This is the hard inside of a walking toy dog's right hind leg, 100,000 a year. It fills the plush sock, carries the foot and steadies the leg on its axle.

Origin: the axle's centre, at the sock's open inner face; x forward, y up, z outward. The 2.5 mm axle ends at z = 12. A steel leg plate, 0.8 mm thick with a 2.65 mm axle hole, has its outer face at z = 1.3. It is a channel along the line from axle to screws: its edges are folded outward to z = 4.1 and leave a flat 6.8 mm wide between the bends. Two 2.2 mm tapping screws come outward through it at (8.8, -32.8) and (11.4, -42.5), reaching 5.7 mm past it. A link pin ends at (3.9, -14.5). Axle and link pin each get a 6.5 mm push-on washer, pressed on from outside before the sock.

The sock is 2 mm plush, 15 mm deep outside, x from -30 to 27, top at y = 20, cut off flat at y = -50.5 and open there, so that the foot comes through. The floor is at y = -55.5. The leg swings 11.5° each way and may take 55 N. Sideways play at the floor: 1 mm each way at most.

The plate alone cannot hold the leg upright: 0.15 mm of play in a 0.8 mm hole lets the foot move about 10 mm sideways. So the form has a hub that carries the bearing out to z = 10.3. Over 9.8 mm, the play at both ends gives (0.05 + 0.075) / 9.8 × 55 = 0.7 mm each way at the floor.

It is an open half shell of polystyrene with 1.2 mm walls, widest at its open face, so it leaves the mould in one direction. The hub's bore is 2.6 mm at its outer end and widens inward for draft. A well of 8.5 mm beyond the hub takes the axle's washer, and an 8.5 mm hole gives access to the link pin's.

The foot is a rocker moulded in one with the shell, 3 mm wide and 5 mm below the plush, so the cloth stays off the floor. Its 30 mm radius spans 15° each way, more than the swing, so the leg always rolls on the curve.

Two 5.4 mm posts stand on the plate, with pilot holes 8.5 mm deep for the screws.

The model, in CadQuery:

```python
"""Hind form right."""

import math
import cadquery as cq

PLUSH = 2
WALL = 1.5
DRAFT = 1
SLIM_DRAFT = 0.6
HIND_LEG = (((-58, -24, 27, 15, 1), (-37, -25, 26, 15, 0), (-27, -27, 18, 14, -4), (-17, -29, 18, 15, -5), (20, -30, 20, 15, -6)), 2.3, 13, 20)
LEG_S = 31.5
ROD_D = 2.5
RUN = 0.1
STEEL = 0.8
HIND_ARM = 15
HIND_ARM_LEAN = 15
PLATE_S = 32
HIND_FLOOR = -50.5
LEG_WALL = 1.2
HIND_RUNNER = (-19, 19, -55.5)
RUNNER_R, RUNNER_RAMP, RUNNER_WIDE = 30, 15, 3
HIND_SCREWS = (34, 44)  # down the plate from its pivot
LEG_POST_D = 5.4
LEG_PILOT = 8.5
HIP_D = 6.6
HIP_S = 41.8
ACCESS_D = 8.5
SCREW_PILOT = 1.7


def polar(r, angle):
    return (r * math.cos(math.radians(angle)), r * math.sin(math.radians(angle)))


def rows_between(rows):
    """The length of a run of rows, and the row at any place along it, on curves that never overshoot."""
    steps = [math.hypot(b[0] - a[0], max(abs(v - u) for u, v in zip(a[1:4], b[1:4]))) for a, b in zip(rows, rows[1:])]
    rates = [[(v - u) / step for u, v in zip(a, b)] for a, b, step in zip(rows, rows[1:], steps)]
    slopes = [rates[0], *([2 * p * q / (p + q) if p * q > 0 else 0 for p, q in zip(a, b)] for a, b in zip(rates, rates[1:])), rates[-1]]

    def row(run):
        k = 0
        while k < len(steps) - 1 and run > steps[k]:
            run, k = run - steps[k], k + 1
        t, step = run / steps[k], steps[k]
        return [(1 + 2 * t) * (1 - t) ** 2 * a + t * (1 - t) ** 2 * step * p + t * t * (3 - 2 * t) * b + t * t * (t - 1) * step * q
                for a, b, p, q in zip(rows[k], rows[k + 1], slopes[k], slopes[k + 1])]
    return sum(steps), row


def round_end(row, depth):
    x, low, high, wide, mid = row
    return [(x + depth * (1 - math.sqrt(1 - f * f)), mid + (low - mid) * f, mid + (high - mid) * f, wide * f, mid)
            for f in (0.12, 0.2, 0.3, 0.4, 0.5, 0.6, 0.7, 0.8, 0.87, 0.93, 0.97, 0.99, 1)]


def sculpt(shape, depth=0, stations=28, around=24):
    """A smooth upright solid lofted through the rows of a shape; depth takes it that far under the skin."""
    rows, full, start, end = shape
    length, row = rows_between([*round_end(rows[0], start), *rows[1:-1], *round_end(rows[-1], -end)[::-1]])

    def skin(run, turn):
        x, low, high, wide, mid = row(run)
        up, out = math.sin(turn), -math.cos(turn)
        r = (abs(up) ** full + abs(out) ** full) ** (-1 / full)
        return cq.Vector(x, mid + r * up * (high - mid if up > 0 else mid - low), r * out * wide)

    sections = []
    for i in range(stations):
        run, points = length * i / (stations - 1), []
        for turn in (math.tau * k / around for k in range(around)):
            inward = (skin(run + 1, turn) - skin(run - 1, turn)).cross(skin(run, turn + 0.05) - skin(run, turn - 0.05)).normalized()
            points.append(skin(run, turn) + inward * depth)
        if i in (0, stations - 1):
            level = sum(p.x for p in points) / around
            points = [cq.Vector(level, p.y, p.z) for p in points]
        points = [cq.Vector(p.y, p.x, p.z) for p in points]
        edge = cq.Edge.makeSpline(points, periodic=True, parameters=list(range(around + 1)))
        sections.append(cq.Wire.assembleEdges([edge]))
    return cq.Workplane(obj=cq.Solid.makeLoft(sections))


def boss(d, start, end, where=(0, 0), draft=SLIM_DRAFT):
    """A round feature along z with draft, d across at its start."""
    long = abs(end - start)
    tip = d / 2 - long * math.tan(math.radians(draft))
    return cq.Workplane(obj=cq.Solid.makeCone(d / 2, tip, long, cq.Vector(*where, start), cq.Vector(0, 0, end - start)))


STUD_ON_LEG = polar(HIND_ARM, HIND_ARM_LEAN - 90)
HIND_POSTS = [polar(drop, HIND_ARM_LEAN - 90) for drop in HIND_SCREWS]


def hind_core(depth):
    """The leg's form cut off at a floor that has draft."""
    above = (
        cq.Workplane("XY")
        .box(600, 300, 600, centered=(True, False, True))
        .rotate((0, 0, 0), (1, 0, 0), -DRAFT)
        .translate((0, HIND_FLOOR + depth - PLUSH, 0))
    )
    return sculpt(HIND_LEG, depth).intersect(above)


POST_SEAT = PLATE_S + STEEL - LEG_S


def make_runner():
    """The rocker that the leg walks on."""
    heel, toe, low = HIND_RUNNER
    ramp = math.radians(RUNNER_RAMP)
    apex = low - RUNNER_R * (1 / math.cos(ramp) - 1)
    side = apex + toe * math.tan(ramp)
    top = HIND_FLOOR + 0.3
    return (
        cq.Workplane("XY")
        .polyline([(heel, top), (heel, side), (0, apex), (toe, side), (toe, top)])
        .close()
        .extrude(RUNNER_WIDE)
        .edges("|Z")
        .filter(lambda e: abs(e.Center().y - side) < 0.1)
        .fillet(0.8)
        .edges("|Z and <Y")
        .fillet(RUNNER_R)
    )


def make_hind_form_right():
    """Its hub lengthens the hip's bearing to 10 mm; the axle's washer lies in a well at the hub's end."""
    end = HIP_S - LEG_S
    right = cq.Workplane("XY").box(600, 600, 300, centered=(True, True, False))
    inside = hind_core(PLUSH + WALL / 2)

    # the right half of a shell that lies under the plush
    shell = hind_core(PLUSH).intersect(right).cut(hind_core(PLUSH + LEG_WALL))
    shell = shell.union(make_runner())

    # posts for its two screws
    for p in HIND_POSTS:
        shell = shell.union(boss(LEG_POST_D, POST_SEAT, 20, p, -SLIM_DRAFT).intersect(inside))
    for p in HIND_POSTS:
        shell = shell.cut(boss(SCREW_PILOT + RUN / 2, POST_SEAT, POST_SEAT + LEG_PILOT, p, SLIM_DRAFT))

    # the hole through which its washer is pushed on
    shell = shell.cut(cq.Workplane("XY").center(*STUD_ON_LEG).circle(ACCESS_D / 2).extrude(20))

    hub = boss(HIP_D, POST_SEAT, end, draft=-SLIM_DRAFT).union(
        boss(ACCESS_D + 2 * LEG_WALL, end - LEG_WALL, 20, draft=-DRAFT)
    )
    return (
        shell.union(hub.intersect(inside))
        .cut(boss(ACCESS_D, end, 20, draft=-DRAFT))
        .cut(boss(ROD_D + RUN, end, POST_SEAT, draft=-SLIM_DRAFT))
    )


result = make_hind_form_right()
```
